Background: a small brushed motor drives a crown gear through a pinion on its shaft. Distances are from the motor's front face.

- Shaft: 2 mm over the crests of its knurl, ending at 9.5 mm.
- Crown gear: 26 teeth, module 0.5, 20°, cut to suit this pinion. Its teeth lie between 7.4 and 8.4 mm, their tips 1.7 mm from the shaft axis and their roots 2.8 mm.
- Reduction: 3.25:1.
- Another gear turns beyond 11.8 mm.
- Speed is 6,000 rpm. Torque is about 2 mN m at stall, more with gear losses, and the pinion must not slip.
- It is pushed on at assembly and must stop at a repeatable depth.
- Temperatures run from 5 °C to a warm motor. The yearly number is 120,000.

A reduction of 3.25 from 26 teeth needs 8 here. With so few teeth the ring round the shaft is thin, so the profile is shifted outward by 0.5 module. The root is then 3.25 mm across and just clears the crown's tips. It leaves 0.65 mm of wall over the bore, against 0.4 mm without the shift.

Acetal is moulded to shape and runs quietly at 6,000 rpm. The bore is 1.94 mm, a 0.06 mm press over the knurl, whose crests sink in and hold. Bore tolerance is ±0.032 mm, so the widest is 1.972 mm and still grips. Holding torque when warm needs a test.

The bore is 4 mm deep with a small lead-in, and the far end is closed by 0.8 mm. That end stops on the shaft, which sets the depth without a gauge. It also lets the mould be fed at its centre, so the stressed ring has no weld line. The pinion covers 5.5 to 10.3 mm, all of the crown's teeth, and stays clear of the gear beyond.

CAD program (build123d, mm):

```python
"""Motor pinion.

z = 0 is the bore's open end, 5.5 mm from the motor's front face; +Z points away from the motor.
"""

from math import acos, cos, degrees, pi, radians, sin, tan
from build123d import *

MODULE, PRESSURE_ANGLE, BACKLASH = 0.5, 20, 0.08
MOTOR_PINION = (8, 0.5, 0.8, 1.25)
PINION_L, PINION_END = 4, 0.8  # the bore's length; the closed end, which the motor shaft stops on
PINION_PRESS = 0.06
MOTOR_SHAFT_D = 2
BOTTOM = (Align.CENTER, Align.CENTER, Align.MIN)


def polar(r, angle):
    return r * cos(radians(angle)), r * sin(radians(angle))


def half_tooth(gear, r):
    """Half the angle, in degrees, that an involute tooth takes up at radius r."""
    teeth, shift = gear[:2]
    alpha = radians(PRESSURE_ANGLE)
    base = MODULE * teeth / 2 * cos(alpha)
    thick = MODULE * (pi / 2 + 2 * shift * tan(alpha)) - BACKLASH / 2
    at = acos(min(base / r, 1))
    return degrees(thick / (MODULE * teeth) + tan(alpha) - alpha - tan(at) + at)


def tip_radius(gear):
    return MODULE * (gear[0] / 2 + gear[1] + gear[2])


def spur(gear):
    """Outline of a spur gear; its first tooth points along +X."""
    teeth, shift, _, dedendum = gear
    root, tip = MODULE * (teeth / 2 + shift - dedendum), tip_radius(gear)
    start = max(root, MODULE * teeth / 2 * cos(radians(PRESSURE_ANGLE)))
    flank = [(r, half_tooth(gear, r)) for r in (start, (start + tip) / 2, tip)]
    foot, pitch = flank[0][1], 360 / teeth
    with BuildSketch() as outline:
        with BuildLine():
            for k in range(teeth):
                at = k * pitch
                for s in (-1, 1):
                    ThreePointArc(*[polar(r, at + s * half) for r, half in flank])
                    if start > root:
                        Line(polar(root, at + s * foot), polar(start, at + s * foot))
                Line(polar(tip, at - flank[-1][1]), polar(tip, at + flank[-1][1]))
                Line(polar(root, at + foot), polar(root, at + pitch - foot))
        make_face()
    return outline.sketch


bore = MOTOR_SHAFT_D - PINION_PRESS
with BuildPart() as pinion:
    extrude(spur(MOTOR_PINION), amount=PINION_L + PINION_END)
    Cylinder(bore / 2, PINION_L, align=BOTTOM, mode=Mode.SUBTRACT)
    Cone(bore / 2 + 0.15, bore / 2, 0.3, align=BOTTOM, mode=Mode.SUBTRACT)

result = pinion.part
```
